A crane lifts a 2,985 kg press die by wire-rope slings at its four corners, and any two corners must carry it all with a factor of 5. At each corner the sling's eye hangs on a removable cross-piece between two cast ears, 70 mm thick and 72 mm apart, with 52 mm bores in line; from the outer ear's outer face to the inner ear's inner face is 212 mm. A setter draws the cross-piece outward by hand to fit the sling and pushes it back, after which a bought ball-lock pin, 8 mm in diameter with a 50 mm grip, must keep it from coming out in an oily press shop; we make 40 a year.

Each of two pins carries 2,985 x 9.81 / 2 = 14.6 kN. Taken at the middle, between ear centres 142 mm apart, that bends the pin with 14,600 x 142 / 4 = 520,000 N·mm. A 50 mm shank then sees 42 MPa. Quenched and tempered 42CrMo4 yields at about 650 MPa, a factor of 15. Mild steel S235, which yields at 215 MPa in this thickness, would reach only 5.1, with little left for a slanting sling.

The 60 mm head can't enter the 52 mm bore, so it stops the pin at the outer ear. The shank is 250 mm long and stands 38 mm out of the inner ear. There an 8.2 mm cross hole, 16 mm from the tip, takes the ball-lock pin, well outside the loaded length.

With 2 mm of play in the first ear, the tip droops about 2 x 72 / 70 = 2 mm before it reaches the second. Its 4 mm chamfer still finds the bore. The pin is turned from bar already heat treated, then cross drilled.

The part in build123d (millimetres):

```python
"""Lifting pin."""

from build123d import *

PIN_D = 50
PIN_L = 250
PIN_HEAD = 60
PIN_HEAD_T = 15
KEEPER_AT = 16
KEEPER_HOLE = 8.2
DOWN = (Align.CENTER, Align.CENTER, Align.MAX)


def upright(x, y, z, nx, ny):
    """A seat on a wall that faces (nx, ny): local z out of the wall, local y up."""
    return Location(Plane((x, y, z), x_dir=(-ny, nx, 0), z_dir=(nx, ny, 0)))


def bore(mouths, d, depth):
    with Locations(*mouths):
        Cylinder(d / 2, depth, align=DOWN, mode=Mode.SUBTRACT)


def turned(profile):
    """A round piece from its half section, (radius, z)."""
    with BuildPart() as piece:
        with BuildSketch(Plane.XZ):
            Polygon(*profile, align=None)
        revolve(axis=Axis.Z)
    return piece.part


def step(d, z0, z1, c0=0, c1=0):
    """One diameter of a half section, with a chamfer at either end."""
    points = [(d / 2 - c0, z0), (d / 2, z0 + c0), (d / 2, z1 - c1), (d / 2 - c1, z1)]
    return list(dict.fromkeys(points))


LIFTING_PIN = step(PIN_D, -PIN_L, 0, 4) + step(PIN_HEAD, 0, PIN_HEAD_T, 1, 3)


def bar(outside, hole=0):
    return turned([(hole / 2, outside[0][1]), *outside, (hole / 2, outside[-1][1])])


with BuildPart() as pin:
    add(bar(LIFTING_PIN))
    bore([upright(PIN_D / 2, 0, KEEPER_AT - PIN_L, 1, 0)], KEEPER_HOLE, PIN_D)

result = pin.part
```
